Keep a battery pack down in the hull of a pool machine when it is tipped, carried or turned over. Heights are from the two screw seats; lengths are from the middle between them.
- Pack: three round cells in a triangle, 150 g, 69 mm long with 0.5 mm of play at each end. Its rounded top lies 43.1 mm up.
- Ribs already hold it sideways and endways. Two of them run lengthwise past its ends, about 22 mm apart, with the seats between them.
- Seats: bosses for 2.9 mm screws, 44 mm to each side.
- A foam pad, 12 x 56 x 5 mm, goes on the pack's top and is to be squeezed by 1.6 mm.
- Upward load: 15 N, ten times the pack's weight.
- Dry, up to 60 °C in the sun. The screwdriver comes from above.
- 20,000 a year.

The ribs take the side loads, so this is only a hold-down: an arch lengthwise over the pack, with a foot at each end. It is 16 mm wide at the feet, which leaves 3 mm to the rib on each side, narrows by its draft to 14.3 mm at the top, and is 2 mm thick throughout.

The inside stands 46.5 mm above the seats. That is the pack's top plus the pad at 3.4 mm, so screwing the feet down gives the right squeeze with no adjustment. The foam also takes up the pack's tolerance. The legs are 70 mm apart at the top and lean out slightly, which lets the strap drop over the pack and leave its mould.

With 15 N spread along the pad, the top bends by 7.5 x (35 - 14) = 158 N mm. Its section of 14.3 x 2² / 6 = 9.5 mm³ then sees 17 MPa, which ASA carries when warm. One simple injection mould makes it, with the core filling the arch.

The model, in FreeCAD:

```python
"""Battery strap. z = 0 is its feet; it lies along y."""

import math
import FreeCAD as App
import Part
from FreeCAD import Vector

THIN = 2.0  # the strap's thickness
DRAFT = 1.0
CLEAR = {2.2: 2.7, 2.9: 3.2, 3.5: 3.8}
BATTERY_AT = (-127, -105, 28)  # middle of the pack's underside in the machine; its height, BATTERY_TOP and STRAP_SEAT are from the keel
CELL_D, BATTERY_LONG = 18.8, 69  # 18650 cells in their sleeve
BATTERY_TOP = BATTERY_AT[2] + CELL_D * (1 + math.sin(math.radians(60)))
BATTERY_PLAY, BATTERY_PAD_SIZE, PAD_SQUEEZE = 0.5, (12, 56, 5), 1.6
STRAP_WIDE, STRAP_SCREW, STRAP_SEAT = 16, 44, 20


def symmetric(corners):
    """All corners of an outline whose right half is given."""
    return [*corners, *((-y, z, r) for y, z, r in reversed(corners))]


def along_x(corners, x0, x1):
    """An outline through corners (y, z, radius), run from x0 to x1."""
    points = [Vector(x0, y, z) for y, z, _ in corners]
    solid = Part.Face(Part.makePolygon(points + points[:1])).extrude(Vector(x1 - x0, 0, 0))
    for y, z, radius in corners:
        if radius:
            middle = Vector((x0 + x1) / 2, y, z)
            edges = [e for e in solid.Edges if e.CenterOfMass.distanceToPoint(middle) < 0.001]
            solid = solid.makeFillet(radius, edges)
    return solid


def strap_arch():
    """The inside of the strap, which squeezes the pad on the pack."""
    end = BATTERY_LONG / 2 + BATTERY_PLAY
    return [(end, BATTERY_TOP + BATTERY_PAD_SIZE[2] - PAD_SQUEEZE - STRAP_SEAT, 0.5), (end + 0.6, 0, 2.5), (STRAP_SCREW + 5, 0, 0)]


end, top, _ = strap_arch()[0]
half = [*strap_arch(), (STRAP_SCREW + 5, THIN, 0), (end + 0.6 + THIN, THIN, 0.5), (end + THIN, top + THIN, 2.5)]
strap = along_x(symmetric(half), -STRAP_WIDE, STRAP_WIDE)

# the sides narrow by the draft on the way up
z0, z1 = -1, top + 4
low = STRAP_WIDE / 2
high = low - (z1 - z0) * math.tan(math.radians(DRAFT))
section = Part.makePolygon([
    Vector(-low, -60, z0),
    Vector(low, -60, z0),
    Vector(high, -60, z1),
    Vector(-high, -60, z1),
    Vector(-low, -60, z0),
])
strap = strap.common(Part.Face(section).extrude(Vector(0, 120, 0)))

for y in (-STRAP_SCREW, STRAP_SCREW):
    strap = strap.cut(Part.makeCylinder(CLEAR[2.9] / 2, THIN + 2, Vector(0, y, -1)))

result = strap
Part.show(result)
```
